We need a holder that keeps a battery pack down in the tub of a small test rover. The pack is 200 x 95 x 80 mm high and weighs 2.9 kg. It stands on a flat insulating pad. Take the middle of the pack's base as the datum, with x along its length.

- Pad and floor have clearance holes for four M3 screws, put in from below, at x ±80, y ±57.8 mm.
- The floor is flat for 64 mm to either side of the pack's middle line.
- A plug leaves one end of the pack, 30 mm above its base, and must stay reachable.
- A foam cushion, 180 x 80 x 3 mm, goes on top of the pack and should be squeezed by about 30%.

If the rover rolls over, the pack's full 28 N hangs on the holder. The site is dry and dusty. We build four a year.

The pack has to be held from above and located on all sides, with screws that only reach it from below. A hat of 1.5 mm 5052 does this in one piece: laser cut, then bent, with no tooling for four a year.

The long walls and the end flaps each stand 0.5 mm off the pack. The top's underside is at 82.1 mm, which leaves 2.1 mm for the 3 mm cushion and squeezes it by 30%. The end flaps hang only to 55.6 mm above the base, so the plug at 30 mm stays free.

The walls turn out into feet that reach 62.5 mm from the middle, inside the flat floor. A loose nut would be hard to hold down in the tub, so the feet have 4.2 mm holes for M3 clinch nuts. Squeezed by 30%, even a soft foam presses with some 5 kPa, which on 180 x 80 mm makes 72 N, more than the pack's 28 N. So each screw carries about 72 / 4 = 18 N, upright or rolled over, and an M3 bears that easily. A firm foam would bow the top and lose its squeeze, so the cushion must be a soft one. The walls and feet are 192 mm long, short of the corners, so that the bends don't meet.

The model, in build123d:

```python
"""Battery box."""

from math import cos, radians, sin
from build123d import *

BATTERY = (200, 95, 80)
BOX_T = 1.5
BOX_PLAY = 0.5
BOX_FOOT = 13
BOX_FLAP = 25
CUSHION_T = 3
BOX_H = BATTERY[2] + 0.7 * CUSHION_T + BOX_T
BOX_HALF = BATTERY[1] / 2 + BOX_PLAY + BOX_T
BOX_SCREWS = [(x, y) for x in (-80, 80) for y in (-BOX_HALF - 8.3, BOX_HALF + 8.3)]
CLINCH_HOLE = 4.2


def polar(r, angle):
    return r * cos(radians(angle)), r * sin(radians(angle))


def shape_of(corners):
    """A face through corners, counter-clockwise; a third number rounds that corner."""
    if sum(a[0] * b[1] - b[0] * a[1] for a, b in zip(corners, [*corners[1:], corners[0]])) < 0:
        corners = corners[::-1]
    with BuildSketch() as sketch:
        Polygon(*[c[:2] for c in corners], align=None)
        for corner in corners:
            if len(corner) == 3:
                fillet(sketch.vertices().sort_by_distance(corner[:2])[0], corner[2])
    return sketch.sketch


def bend(root, width, angle, t, r=None):
    """Adds a bend to the sheet that is being built, and returns the plane in which the sheet goes on.
    root lies on the underside, its origin in the middle of the edge and y leading out; a positive angle folds up."""
    r = r or t
    hinge = Axis(root.from_local_coords((0, 0, t + r if angle > 0 else -r)), root.x_dir * (1 if angle > 0 else -1))
    edge = Face(Wire.make_polygon([root.from_local_coords(p) for p in ((-width / 2, 0, 0), (width / 2, 0, 0), (width / 2, 0, t), (-width / 2, 0, t))]))
    add(Solid.revolve(edge, abs(angle), hinge))
    turned = lambda v: v.rotate(Axis((0, 0, 0), hinge.direction), abs(angle))
    return Plane(hinge.position + turned(root.origin - hinge.position), x_dir=root.x_dir, z_dir=turned(root.z_dir))


def edge_of(plane, x, y, heading):
    """The root of a bend at x, y of a sheet, leading out at that heading."""
    return Plane(plane.from_local_coords((x, y, 0)), x_dir=plane.x_dir.rotate(Axis((0, 0, 0), plane.z_dir), heading - 90), z_dir=plane.z_dir)


def flange(plane, corners, t):
    add(Solid.extrude((plane * shape_of(corners)).face(), plane.z_dir * t))


def strip(width, length, r=0):
    tip = (r,) if r else ()
    return [(-width / 2, 0), (width / 2, 0), (width / 2, length, *tip), (-width / 2, length, *tip)]


top = Plane.XY.offset(BOX_H - BOX_T)
half_l, half_w, length = BATTERY[0] / 2 + BOX_PLAY - BOX_T, BOX_HALF - 2 * BOX_T, BATTERY[0] - 8
with BuildPart() as box:
    with BuildSketch(top):
        Rectangle(2 * half_l, 2 * half_w)
    extrude(amount=BOX_T)
    for heading in (90, 270):
        wall = bend(edge_of(top, *polar(half_w, heading), heading), length, -90, BOX_T)
        flange(wall, strip(length, BOX_H - 4 * BOX_T), BOX_T)
        foot = bend(edge_of(wall, 0, BOX_H - 4 * BOX_T, 90), length, 90, BOX_T)
        flange(foot, strip(length, BOX_FOOT - BOX_T, 3), BOX_T)
    for heading in (0, 180):
        flap = bend(edge_of(top, *polar(half_l, heading), heading), 2 * half_w - 8, -90, BOX_T)
        flange(flap, strip(2 * half_w - 8, BOX_FLAP, 3), BOX_T)
    with Locations(*BOX_SCREWS):
        Hole(CLINCH_HOLE / 2, depth=2 * BOX_T)

result = box.part
```
